The sliding ends of a lift table's scissor arms run on steel tracks. Each of the four ends needs a roller, 1200 a year.

The pin is 25 mm in diameter and lies 32 mm from the track. The roller turns between two arm walls, 38 mm apart inside. It runs on two bought dry bushes, pressed in from either side: 25 bore, 28 outside, 16.5 long including a flange 35 in diameter and 1.5 thick.

In use at most 4 kN presses each roller onto a track of plain structural steel. For service, a chock may block a floor roller with 8 kN. It rolls 443 mm and back with each lift, about 100,000 times, slowly, in a dusty room and without regular greasing of the bushes.

Pin height fixes the tread at 64 mm in diameter, and the bushes fix the bore at 28. What remains is the width, and I make it as large as the arm allows. At 33 mm, plus two bush flanges of 1.5, it takes up 36 of the 38 mm, so it turns freely without wandering.

Width keeps the pressure on the soft track down. With 31 mm of tread between the chamfers, 4 kN gives a contact pressure of about 385 N/mm². In the bushes it is only 4000 / (25 × 33) = 5 N/mm², or 10 against the chock.

The roller is turned from C45 bar, harder than the track, so wear falls mostly on the track. Tread and bush seat are cut in one chucking and run true to each other. All edges have 1 mm chamfers, which also lead the bushes in. It is zinc plated.

CAD program (OpenSCAD, mm):

```openscad
// Roller.

$fn = 96;

ROLLER_D = 64;
ROLLER_W = 33;
SEAT_LEAD = 1;
outside = ROLLER_D;
bore = 28;
length = ROLLER_W;
edge = SEAT_LEAD;

module roller() {
    rotate_extrude()
        polygon([
            [bore / 2 + edge, 0],
            [outside / 2 - edge, 0],
            [outside / 2, edge],
            [outside / 2, length - edge],
            [outside / 2 - edge, length],
            [bore / 2 + edge, length],
            [bore / 2, length - edge],
            [bore / 2, edge]
        ]);
}

roller();
```
